Two depth cameras look out of a serving robot's front, and something has to hold them at the right angles. Each is 52 x 20 x 20 mm, weighs 45 g and has two M3 threads, 28 mm apart and 6 mm deep, in its underside.

Measure from the deck's top face, midway between two M4 threads that are 90 mm apart across the robot. Each camera's underside lies in a plane that rises 35 degrees toward the front, and the camera is turned 35 degrees outward within that plane. Its thread mouths lie at 22.1 mm sideways, 76.6 ahead, 46.3 up, and at 45.0 sideways, 63.4 ahead, 37.1 up; the other camera mirrors this. Camera fronts lie 10 mm ahead of their threads, and nothing may stand before them.

Light boards on the deck begin 72 mm to each side, and a computer 35 mm behind the threads. Expect jolts from door sills, in dry air. We build 2,000 robots a year, with one such support each.

Both cameras' undersides lie in one plane. A single 35 degree bend therefore sets both tilts, and the outward turn is only a matter of where the holes are. One piece of 2 mm mild steel, laser cut, bent once and zinc plated, does the job, and the cameras keep their angle to each other.

The foot is 22 mm deep, with two 4.5 mm holes 90 mm apart, and ends well short of the computer. The width of 136 mm leaves 4 mm to each light board.

The ramp's front corners are cut back at about 35 degrees, parallel to the cameras' faces. That edge runs some 5.7 mm past the screw centres, which leaves 4 mm of metal outside the 3.4 mm holes, and it stays about 4 mm behind the lenses' side of the cameras. The screws enter from below, so an M3 x 6 has 4 mm of thread in the camera.

The model, in CadQuery:

```python
"""Camera bracket. The front is toward -y; the origin lies midway between the two M4 threads, but 168 mm behind them and 194 mm below the deck's top face."""

import math
import cadquery as cq

SIDES = (1, -1)
CLEAR = {3: 3.4, 4: 4.5, 5: 5.5, 6: 6.6, 8: 9}  # clearance holes
WALL = 3  # of all covers
SHEET = 2  # of all small brackets
CAMERA_AT = (41, -241, 250)  # middle of the front cover's window before the left camera, whose front lies WALL behind it
CAMERA_TILT, CAMERA_TURN = 35, 35
FLOOR_Z, FLOOR_T = 70, 8
FLOOR_TOP = FLOOR_Z + FLOOR_T
POST = (16, 112)
DECK_Z, DECK_T = FLOOR_TOP + POST[1], 4
DECK_TOP = DECK_Z + DECK_T
CAMERA = (52, 20, 20, 28)  # length, height, depth, screws apart
CAMERA_FOOT = (136, 22, 45)  # bracket: width, foot's length, screws' x


def slope(degrees):
    return math.tan(math.radians(degrees))


def sin(degrees):
    return math.sin(math.radians(degrees))


def cos(degrees):
    return math.cos(math.radians(degrees))


def both(places):
    """Places on the left, then the same on the right."""
    return [(side * x, *rest) for side in SIDES for x, *rest in places]


def whole(half):
    """A symmetric outline from its left half."""
    return [*half, *((-x, y) for x, y in reversed(half))]


CAMERA_UP = cq.Vector(0, sin(CAMERA_TILT), cos(CAMERA_TILT))
CAMERA_LOOK = cq.Vector(sin(CAMERA_TURN), -cos(CAMERA_TURN) * cos(CAMERA_TILT), cos(CAMERA_TURN) * sin(CAMERA_TILT))
CAMERA_FRONT = cq.Vector(*CAMERA_AT) - CAMERA_LOOK * WALL
CAMERA_PLACES = [
    cq.Plane(origin=(side * CAMERA_FRONT.x, CAMERA_FRONT.y, CAMERA_FRONT.z), xDir=CAMERA_UP.cross(look), normal=look)
    for side in SIDES
    for look in [cq.Vector(side * CAMERA_LOOK.x, CAMERA_LOOK.y, CAMERA_LOOK.z)]
]
CAMERA_SCREWS = [on.toWorldCoords((side * CAMERA[3] / 2, -CAMERA[1] / 2 - SHEET, -CAMERA[2] / 2)) for on in CAMERA_PLACES for side in SIDES]
CAMERA_BEND_Y = CAMERA_SCREWS[0].y + (CAMERA_SCREWS[0].z - DECK_TOP) / slope(CAMERA_TILT) + 2 * SHEET * slope(CAMERA_TILT / 2)
CAMERA_HOLES = both([(CAMERA_FOOT[2], round(CAMERA_BEND_Y + CAMERA_FOOT[1] - 9))])

width, length, _ = CAMERA_FOOT
radius = 2 * SHEET  # of the bend's underside

foot = (
    cq.Workplane("XY", origin=(0, CAMERA_BEND_Y, DECK_TOP))
    .rect(width, length, centered=(True, False))
    .pushPoints([(x, y - CAMERA_BEND_Y) for x, y in CAMERA_HOLES])
    .circle(CLEAR[4] / 2)
    .extrude(SHEET)
    .edges("|Z and >Y")
    .fillet(4)
)

bend = (
    cq.Workplane("XZ", origin=(0, CAMERA_BEND_Y, DECK_TOP))
    .rect(width, SHEET, centered=(True, False))
    .revolve(CAMERA_TILT, (0, radius, 0), (-1, radius, 0))
)

# the plane on which the sheet goes on along y after the bend
ramp = cq.Plane(
    origin=(0, CAMERA_BEND_Y - radius * sin(CAMERA_TILT), DECK_TOP + radius * (1 - cos(CAMERA_TILT))),
    xDir=(-1, 0, 0),
    normal=CAMERA_UP,
)
screws = [ramp.toLocalCoords(at) for at in CAMERA_SCREWS]
reach = max(at.y for at in screws) + 7
outline = whole([(width / 2, 0), (width / 2, reach - 32), (width / 2 - 46, reach)])
plate = (
    cq.Sketch()
    .polygon([*outline, outline[0]])
    .vertices("not <Y")
    .fillet(6)
    .reset()
    .push([(at.x, at.y) for at in screws])
    .circle(CLEAR[3] / 2, mode="s")
    .reset()
)
flange = cq.Workplane(ramp).placeSketch(plate).extrude(SHEET)

result = foot.union(bend).union(flange)
```
